Posts hold the battery plate of a quadcopter above its main deck.

- The two plates are 23 mm apart, face to face, with 3.2 mm holes in line.
- One M3 screw enters each end by 5 to 5.4 mm and is tightened to 0.8 N m. The plates are laminate, which the post must not crush.
- On the rear pair, a soft antenna holder with 4.9 mm bores is pushed down over the post by hand.
- The battery presses on the upper plate with 20 N at full throttle, shared with other supports.
- Every gram counts, and the aircraft lands in wet grass.
- Four in each aircraft, 6,000 a year.

Tightening sets the size, not the battery. At 0.8 N m an M3 screw pulls about 0.8 / (0.2 × 0.003) = 1,300 N. A 5 mm post leaves a ring of 10 mm² round the plate's 3.2 mm hole, so the laminate sees 130 MPa. The end chamfers are therefore only 0.1 mm, because larger ones would eat into that seat.

The same 5 mm gives the antenna holder's 4.9 mm bore a light grip.

The post is turned from aluminium 6061 bar and anodised against the wet. It is drilled 2.5 mm right through, which saves a little weight, and threaded 8 mm deep from each end, at least 2.6 mm more than the screw uses. Round the thread the wall is 1 mm thick: 1,300 N on 12.6 mm² is about 105 MPa, well under the alloy's yield.

The model, in FreeCAD:

```python
"""Standoff. Knurled, drilled through and tapped from both ends."""

import FreeCAD as App
import Part
from FreeCAD import Vector

STANDOFF_L = 23
M3 = 3
M3_CORE = 2.5
STANDOFF_D = 5  # knurled, drawn plain
STANDOFF_THREAD = 8
STANDOFF_CHAMFER = 0.1  # leaves a seat of 10 mm2: 130 MPa under a screw tightened to 0.8 N m

post = Part.makeCylinder(STANDOFF_D / 2, STANDOFF_L)
post = post.makeChamfer(STANDOFF_CHAMFER, [e for e in post.Edges if isinstance(e.Curve, Part.Circle)])

core = Part.makeCylinder(M3_CORE / 2, STANDOFF_L)
bottom_thread = Part.makeCylinder(M3 / 2, STANDOFF_THREAD)
top_thread = Part.makeCylinder(M3 / 2, STANDOFF_THREAD, Vector(0, 0, STANDOFF_L - STANDOFF_THREAD))
post = post.cut(core).cut(bottom_thread).cut(top_thread)

result = post
Part.show(result)
```
